A drag chain carries the leads of a moving arm above a fixed beam. Its lower run needs a shelf, and its fixed end an anchorage. That is this piece; we need 120 a year.

Take x to the right from the beam's left-hand M4 thread, depth forwards from the beam's back face, and height from its top.
- Beam: 12 mm thick, with M4 threads in the back face at x 0 and 120, 7 below the top.
- Chain: 22 wide, its middle 24 forward, its underside 24.5 up. The fixed end is at x 110. With the arm at the far left the chain's bend is centred at x -30.
- The chain's end bracket is held by M3 screws at x 115 and 125, 7 forward.
- A flag on the carriage sweeps past the beam's front edge, up to 7 above the top and 1.5 over it.
- A mast on the carriage carries the chain's moving end. Up to 45 above the beam's top, its rear edge passes 39 forward.

Chain and leads weigh under 0.5 kg. The space is dry.

The flag sweeps the beam's front edge, so the support has to rise from the back face and reach forwards over the beam. One bend in 1.5 mm 304 gives that angle.

The shelf's top is 24.5 above the beam, level with the chain's underside, and reaches 36 forward, which carries the chain's full width with 1 to spare and stays 3 clear of the mast. It runs from x -15 to 135. At the far left the chain's straight run goes only 15 mm past its end, which the chain bridges by itself.

The upright has two 4.5 holes for the beam's threads. The shelf's sheet would hold only three turns of an M3 thread, so it gets two 4.2 holes for clinch nuts. They lie 7 forward of the back face, clear of the bend. Less than 5 N on a shelf 150 long hardly loads it. It is laser-cut, bent and tumbled.

The model, in FreeCAD:

```python
"""Chain tray. The beam's left-hand M4 thread is at x 105 and its top at z 60; y runs backwards from its back face, so forward is negative."""

import math
import FreeCAD as App
import Part
from FreeCAD import Vector

SKIN = 1.5
AXIS_Z = 250
BEAM_Y = 122
BEAM_T = 12
CHAIN_Y = 110
CHAIN_Z = 342
CHAIN_W = 22
CHAIN_H = 15
CHAIN_FIXED = 235
CLEAR = {2: 2.4, 2.5: 2.9, 3: 3.4, 4: 4.5, 5: 5.5, 6: 6.6}
CLINCH = {3: (4.2, 6.3, 1.5), 4: (5.4, 7.9, 2)}  # hole, body, height

CHAIN_TRAY_X, CHAIN_TRAY_SCREWS = (90, 240), [(105, 53), (225, 53)]
CHAIN_EAR = CHAIN_W / 2 + 6
CHAIN_SCREWS = [(CHAIN_FIXED - x, CHAIN_Y + CHAIN_EAR) for x in (5, 15)]
CHAIN_TRAY_TOP = CHAIN_Z - CHAIN_H / 2 - AXIS_Z

b, (x0, x1) = 2 * SKIN, CHAIN_TRAY_X


def at(y, z):
    """A point of the tray's section."""
    return Vector(x0, y, z)


def bend(r):
    """A right-angle bend in sheet: the quarter from the wall to the shelf."""
    y, z = -SKIN, CHAIN_TRAY_TOP - b
    d = r * math.sqrt(0.5)
    return Part.Arc(at(y + r, z), at(y + d, z + d), at(y, z + r)).toShape()


section = Part.Wire([
    Part.makeLine(at(0, 47), at(SKIN, 47)),
    Part.makeLine(at(SKIN, 47), at(SKIN, CHAIN_TRAY_TOP - b)),
    bend(b),
    Part.makeLine(at(-SKIN, CHAIN_TRAY_TOP), at(-36, CHAIN_TRAY_TOP)),
    Part.makeLine(at(-36, CHAIN_TRAY_TOP), at(-36, CHAIN_TRAY_TOP - SKIN)),
    Part.makeLine(at(-36, CHAIN_TRAY_TOP - SKIN), at(-SKIN, CHAIN_TRAY_TOP - SKIN)),
    bend(SKIN),
    Part.makeLine(at(0, CHAIN_TRAY_TOP - b), at(0, 47)),
])
part = Part.Face(section).extrude(Vector(x1 - x0, 0, 0))

# The free corners of the wall and the shelf
corners = [
    e for e in part.Edges
    if abs(e.Length - SKIN) < 1e-4
    and (abs(e.CenterOfMass.z - 47) < 1e-4 or abs(e.CenterOfMass.y + 36) < 1e-4)
]
part = part.makeFillet(3, corners)

screws = [
    Part.makeCylinder(CLEAR[4] / 2, SKIN, Vector(x, SKIN, z), Vector(0, -1, 0))
    for x, z in CHAIN_TRAY_SCREWS
]
chain = [
    Part.makeCylinder(CLINCH[3][0] / 2, SKIN, Vector(x, y - BEAM_Y - BEAM_T, CHAIN_TRAY_TOP), Vector(0, 0, -1))
    for x, y in CHAIN_SCREWS
]

result = part.cut(screws + chain)
Part.show(result)
```
